Two swivel castors push up against this plate at each end of a driverless vehicle, with up to 2,020 N on one of them when the floor is uneven, at a wheel that trails 38 mm off its swivel; x is the distance from the vehicle's middle, y from its centre line, z from the floor. The castors' top plates lie at z = 128 with M8 bolts at 80 x 60 mm round x = 505, y = ±150, two 6 mm legs, 100 mm wide across the vehicle and with 40 mm wide tabs, stand below at x = 465 and 553, and the frame's inner faces are at y = ±251 as far as x = 493, from there drawing in to ±224 at x = 606, with the end wall at x = 602. Above it an electronics plate stands on M5 posts at x = 465 and 565, y = ±206, and leads rise through 20 mm grommets at x = 584, y = 0 and x = 586, y = -152 and -178. Yearly need: 120.

Each castor sits halfway between the legs in the middle and the side wall, so I treat the plate as a beam of 201 mm. 2,020 N at its middle gives about 101 N·m, and a wheel that trails 38 mm sideways adds 38 N·m. Less a 20 mm lead hole, the section of 152 x 8 mm has 1,408 mm³, which makes 99 MPa, and S235 is ample.

The 8 mm also gives the M8 castor bolts a full thread of one diameter. They go in from below, and no nut has to be reached under the electronics plate. The posts get M5 threads in the same jig.

The plate is laser-cut to follow the frame's inner faces, because it is welded to them. Its outer corners are cut back to clear the walls' bends. Two 6.4 x 40.4 mm slots take the legs' tabs and fix its place before welding. A 60 x 170 mm window lies in the middle, where the stress at its edge is about 50 MPa.

The model, in FreeCAD:

```python
"""Castor bridge, drawn at the vehicle's front end: the brief's x is -x here, its y and z are the same."""

import FreeCAD as App
import Part
from FreeCAD import Vector

WALL_T, WALL_Y, CREASE_X, CORNER_X, CORNER_Y, SEAM_Y = 4, 255, 493, 610, 227, 195
INSIDE_Y = WALL_Y - WALL_T
END_WALL_X, END_WALL_Y = CORNER_X - WALL_T, 215
TAB = (40, 10)
TAB_PLAY = 0.2
BULKHEAD_T = 6
BRIDGE_X = 450
BRIDGE_T = 8
LEG_X = (462, 550)
RISER_AT, RISER_D = (-584, 0), 20  # where the floor sensors' leads come up
ISOLATOR_AT = (-165, 92)
ISOLATOR_PITCH = 26
ISOLATOR_RISE = 5
CASTOR_X = 505
CASTOR_Y = 150
CASTOR_H = 128
CASTOR_PITCH = (80, 60)
GEAR_X = -515
GEAR_POSTS = [(GEAR_X + x, y) for x in (-50, 50) for y in (-206, 206)]
UP = Vector(0, 0, 1)


def grid(pitch, centre=(0, 0)):
    return [(centre[0] + i * pitch[0] / 2, centre[1] + j * pitch[1] / 2) for i in (-1, 1) for j in (-1, 1)]


ISOLATOR_STUDS = [(s * ISOLATOR_PITCH / 2, ISOLATOR_RISE) for s in (1, -1)]
ISOLATOR_RISERS = [(RISER_AT[0] - 2, ISOLATOR_AT[0] + y) for y, _ in ISOLATOR_STUDS]
BRIDGE_TAPS = {8: [at for s in (-1, 1) for at in grid(CASTOR_PITCH, (-CASTOR_X, s * CASTOR_Y))], 5: GEAR_POSTS}


def offset_line(points, distance):
    """The polyline that runs at that distance to the left."""
    points = [Vector(x, y, 0) for x, y in points]
    lefts = [UP.cross(b - a).normalize() for a, b in zip(points, points[1:])]
    return [p + (a + b) * (distance / (1 + a.dot(b))) for p, a, b in zip(points, [lefts[0], *lefts], [*lefts, lefts[-1]])]


def outline(points, z):
    """A closed polygon at that height."""
    corners = [Vector(x, y, z) for x, y in points]
    return Part.Face(Part.makePolygon(corners + corners[:1]))


def discs(table, z, height):
    """Cylinders, from a table of diameter: places."""
    return [Part.makeCylinder(d / 2, height, Vector(x, y, z)) for d, places in table.items() for x, y in places]


def block(length, width, height, centre):
    """A box, centred in x and y on the middle of its underside."""
    return Part.makeBox(length, width, height, centre - Vector(length / 2, width / 2, 0))


WALL_LINE = [(-CORNER_X, -SEAM_Y), (-CORNER_X, -CORNER_Y), (-CREASE_X, -WALL_Y), (CREASE_X, -WALL_Y), (CORNER_X, -CORNER_Y), (CORNER_X, -SEAM_Y)]

crease, corner = offset_line(WALL_LINE, WALL_T + 0.05)[2:0:-1]
near = crease + (corner - crease) * 0.8
edge = [(-BRIDGE_X, INSIDE_Y), (crease.x + 1, INSIDE_Y), (crease.x - 1, -crease.y - 0.3), (near.x, -near.y), (WALL_T - END_WALL_X, END_WALL_Y - 10)]
bridge = outline(edge + [(x, -y) for x, y in edge[::-1]], CASTOR_H).extrude(Vector(0, 0, BRIDGE_T))

cuts = discs({**BRIDGE_TAPS, RISER_D: [RISER_AT, *ISOLATOR_RISERS]}, CASTOR_H, BRIDGE_T)
for x in LEG_X:
    cuts.append(block(BULKHEAD_T + 2 * TAB_PLAY, TAB[0] + 2 * TAB_PLAY, BRIDGE_T, Vector(-x - BULKHEAD_T / 2, 0, CASTOR_H)))
window = block(60, 170, BRIDGE_T, Vector(-CASTOR_X - 5, 0, CASTOR_H))
cuts.append(window.makeFillet(20, [e for e in window.Edges if e.BoundBox.ZLength > BRIDGE_T / 2]))

result = bridge.cut(cuts)
Part.show(result)
```
